The front end of a submerged motor has to be closed, and the same piece holds the thrust bearing. Zero is the end face of the aluminium motor can, which is 55 mm across; plus is forward.

The can has four M3 threads on a 20.5 mm radius, at 45 degrees to the axes. The bearing is a 608, 22 mm outside, with its front face at −3 mm. Its inner ring turns at up to 9,400 rpm and must stay free. An O-ring of 22 x 1.5 mm lies in a recess 24.4 mm across and 2 mm deep at the mouth of the bearing's bore. The shaft's nut is 15 mm across its corners and reaches +7.2 mm; the shaft ends at +9 mm.

The propeller thrust pushes the bearing forward with 90 N. Sea water surrounds the can, and 20 mm ahead of it is free. Make 1,200 a year.

The cap seals against the sea and takes 90 N from the bearing's outer ring. I turn it from 6061, the can's kind of metal, and hard anodise it.

A hollow spigot, 21.94 mm outside and 18 mm inside, reaches 3 mm into the can. It meets only the outer ring, at about 1 MPa, and clears everything that turns. Its outside leaves 1.23 mm for the 1.5 mm O-ring, which is squeezed as the cap goes in.

A flange 53 mm across and 4 mm thick carries four M3 screws, each loaded with 23 N by the thrust. A dome in the middle covers nut and shaft. Its 18 mm bore leaves 1.5 mm round the nut's corners, and its roof is 1.5 mm ahead of the shaft. The walls there are 3 mm, the roof 2.5 mm.

The part in CadQuery (millimetres):

```python
"""End cap. z points forward; the can's end face, the brief's zero, lies at z = 392."""

import math
import cadquery as cq

MOTOR_BEARING = (8, 22, 7)
CAN_TOP = 392
MOTOR_BEARING_Z = 382
CAP_D, CAP_SCREW_R, CAP_T, CAP_TOP = 53, 20.5, 4, 405


def polar(r, degrees):
    return (r * math.cos(math.radians(degrees)), r * math.sin(math.radians(degrees)))


CAP_SCREWS = [polar(CAP_SCREW_R, 45 + 90 * k) for k in range(4)]


def end_cap_section():
    spigot, low, rim = MOTOR_BEARING[1] / 2 - 0.03, MOTOR_BEARING_Z + MOTOR_BEARING[2], CAN_TOP + CAP_T
    return [(9, low), (spigot - 0.4, low), (spigot, low + 0.6), (spigot, CAN_TOP), (CAP_D / 2, CAN_TOP), (CAP_D / 2, rim), (12, rim), (12, CAP_TOP - 1), (11, CAP_TOP),
            (0, CAP_TOP), (0, CAP_TOP - 2.5), (9, CAP_TOP - 2.5)]


result = (
    cq.Workplane("XZ")
    .polyline(end_cap_section())
    .close()
    .revolve(360, (0, 0, 0), (0, 1, 0))
    .copyWorkplane(cq.Workplane("XY", origin=(0, 0, CAN_TOP + CAP_T)))
    .pushPoints(CAP_SCREWS)
    .hole(2 * 1.7, CAP_T)
)
```
